The main grip of a hand-guided gun must turn about one axis and tilt about another, and stay where it is set. This part joins the two. Datum: the tilt axis, with y up toward the gun and x forward.
- Above: an M10 socket screw, parallel to y at x = −38, holds the part up against a 24 mm round spacer whose face is at y = 35. A 16 mm spring washer goes under the head.
- Below: the grip's tongue, 14 mm thick, hangs on an M8 bolt along the tilt axis. Its top sweeps a 19 mm radius. It tilts from −36° to +20°. At zero tilt the tongue's rear edge runs from (−14, −8) down to (−10, −29), and the grip's body starts at y = −26.5.

The operator pushes on the grip with 250 N, 80 mm ahead of the tilt axis, so the tilt joint must hold 20 N m. Hands touch the part. Quantity: 150 a year.

Both joints hold by friction, so the part has to be a firm seat above and a fork that closes below. The shape is rounded for the hand, and a wax tool for one small piece is bearable at 150 a year. It is therefore investment cast in A356, and only the fits are milled.

A round boss, 36 mm across, stands on the swivel screw. Its 17 mm counterbore is 12 mm deep, which takes the washer and all but 0.5 mm of the head, and leaves 16 mm of metal under them.

The forward cheek is cast solid and slotted afterwards to 14.1 mm, so the bolt has only 0.1 mm to draw shut before it grips the tongue. Each side of the fork is 11 mm thick. The slot's floor lies 23 mm above the tilt axis, clear of the tongue's 19 mm sweep. The fork's foot is rounded to 17 mm, for the grip's body to tilt past.

The slot keeps its full width back to x = −19, because at −36° the tongue's rear edge reaches x = −18.8 inside the fork. If the slot narrowed into its round end from x = −17, it would be 13.6 mm wide there, 0.4 mm too narrow: the tongue would jam at about −29° and miss the last 7° of its tilt. The longer slot leaves a 3.4 mm wall to the counterbore.

Milling leaves the edges of the slot and the counterbore sharp, and hands touch them, so they are broken by 0.5 mm. The counterbore's mouth is countersunk on the mill. The slot's edges follow the casting's curves, so they are broken by hand with a deburring blade; the program draws them square and carries a note.

CAD program (CadQuery, mm):

```python
"""Swivel."""

import cadquery as cq

EDGE = 0.5  # break on milled edges that a hand meets
CLEAR = {4: 4.5, 6: 6.6, 8: 8.5, 10: 10.5}  # clearance holes
TAB_REAR = -92
SWIVEL_X = TAB_REAR / 2
TILT_AT = (-8, -327)
SWIVEL_R, SWIVEL_TOP, SWIVEL_FOOT, SWIVEL_SINK, FORK_W = 18, 35, 7, (17, 12), 14.1
SWIVEL_DX = SWIVEL_X - TILT_AT[0]
SWIVEL_CHEEK = [(SWIVEL_DX, 30, 0), (2, 30, 3), (27, -9, 17), (-4, -24, 17), (-27, SWIVEL_FOOT, 3), (SWIVEL_DX, SWIVEL_FOOT, 0)]
FORK_FLOOR, FORK_BACK = 23, -19  # full width as far back as the tongue's edge swings
RIB_AT, RIB_SIZE = (-15, 18), (44, 4, 0.5)


def swivel_casting():
    """As cast: a barrel about the swivel screw, and a solid cheek."""
    cheek = (
        cq.Workplane("XY", origin=(0, 0, -SWIVEL_R))
        .polyline([(x, y) for x, y, _ in SWIVEL_CHEEK])
        .close()
        .extrude(2 * SWIVEL_R)
    )
    for x, y, radius in SWIVEL_CHEEK:
        if radius:
            cheek = cheek.edges(cq.selectors.NearestToPointSelector((x, y, 0))).fillet(radius)
    cheek = cheek.faces("|Z").edges("not <X").fillet(2)

    barrel = (
        cq.Workplane("XZ", origin=(SWIVEL_DX, SWIVEL_TOP, 0))
        .circle(SWIVEL_R)
        .extrude(SWIVEL_TOP - SWIVEL_FOOT)
        .edges("%CIRCLE")
        .fillet(2)
    )
    rib_reach = SWIVEL_R + RIB_SIZE[2]
    rib = (
        cq.Workplane("XY", origin=(*RIB_AT, -rib_reach))
        .slot2D(*RIB_SIZE[:2])
        .extrude(2 * rib_reach)
    )
    return barrel.union(cheek).union(rib)


fork = (
    cq.Workplane("XZ", origin=(FORK_BACK + 30, FORK_FLOOR, 0))
    .slot2D(60 + FORK_W, FORK_W)
    .extrude(60)
)
tilt_hole = (
    cq.Workplane("XY", origin=(0, 0, -2 * SWIVEL_R))
    .circle(CLEAR[8] / 2)
    .extrude(4 * SWIVEL_R)
)

swivel = (
    swivel_casting()
    .cut(fork)  # after milling, break the slot's outer edges by EDGE, by hand
    .cut(tilt_hole)
    .copyWorkplane(cq.Workplane("XZ", origin=(SWIVEL_DX, SWIVEL_FOOT, 0)))
    .pushPoints([(0, 0)])
    .cboreHole(CLEAR[10], *SWIVEL_SINK)
    .pushPoints([(0, 0)])
    .cskHole(CLEAR[10], SWIVEL_SINK[0] + 2 * EDGE, 90)
)

result = swivel
```
